The arm frame of a folding chair has two upright posts on a base rail. This part ties the posts together and carries the sitter's forearm.

Positions are from its rear end.
- Back post: 20 mm along the chair by 30 mm across, corners of 6 mm, centred at 35 mm. It carries on upward by 184 mm to hold the back cloth.
- Front post: same outline, centred at 335 mm, ending at the underside.
- Both posts are aluminium, and the frame is coated black as one piece.
- A lean on the cloth pulls the back post inward with up to 410 N, 90 mm above the armrest.
- At least 360 mm of forearm support, comfortable to the bare arm.
- Separate plugs close the ends, and reach 18 mm in.
- Two per chair, 12,000 a year.

The back post has to pass through without a joint, since the lean bends it right there. So the armrest gets a window and the post stays whole.

I use 6061-T6 tube, 40 mm wide and 20 mm deep with 1.5 mm walls and corners of 6 mm, which welds to the posts. The 40 mm is for the forearm, and leaves 4.8 mm beside the window on each side. The length is 408 mm.

The window is milled through both walls in one setting, 20.4 x 30.4 mm. That is 0.2 mm of play all round the post, enough to slide it through and little enough to weld. Its corners have a radius of 6.2 mm, to follow the post's and to suit an end mill. It ends 24.8 mm from the rear end, so the 18 mm plug stays clear. The front post needs no cut: it butts on the underside and is welded round.

CAD program (FreeCAD, mm):

```python
"""Armrest. x runs forward from the middle of its length, so its rear end lies at x = -204."""

import FreeCAD as App
import Part
from FreeCAD import Vector

THIN = 20
WALL = 1.5
RAIL_W, POST_W, TUBE_R = 40, 30, 6  # widths of the armrest and of the posts; their corners
RAIL_L = 408
POST_X = 150
ARMREST_X = 19
WINDOW_PLAY = 0.2  # round the back post in the armrest


def rounded_box(length, w, h, r, axis):
    box = Part.makeBox(length, w, h, Vector(-length / 2, -w / 2, -h / 2))
    edges = [e for e in box.Edges if e.tangentAt(e.FirstParameter).cross(axis).Length < 1e-6]
    return box.makeFillet(r, edges)


def tube(length, w, h, r, wall=WALL):
    outer = rounded_box(length, w, h, r, Vector(1, 0, 0))
    bore = rounded_box(length, w - 2 * wall, h - 2 * wall, r - wall, Vector(1, 0, 0))
    return outer.cut(bore)


WINDOW_X, WINDOW = -POST_X - ARMREST_X, (THIN + 2 * WINDOW_PLAY, POST_W + 2 * WINDOW_PLAY, TUBE_R + WINDOW_PLAY)

window_l, window_w, window_r = WINDOW
window = rounded_box(window_l, window_w, 2 * THIN, window_r, Vector(0, 0, 1))
window.translate(Vector(WINDOW_X, 0, 0))

armrest = tube(RAIL_L, RAIL_W, THIN, TUBE_R).cut(window)

result = armrest
Part.show(result)
```
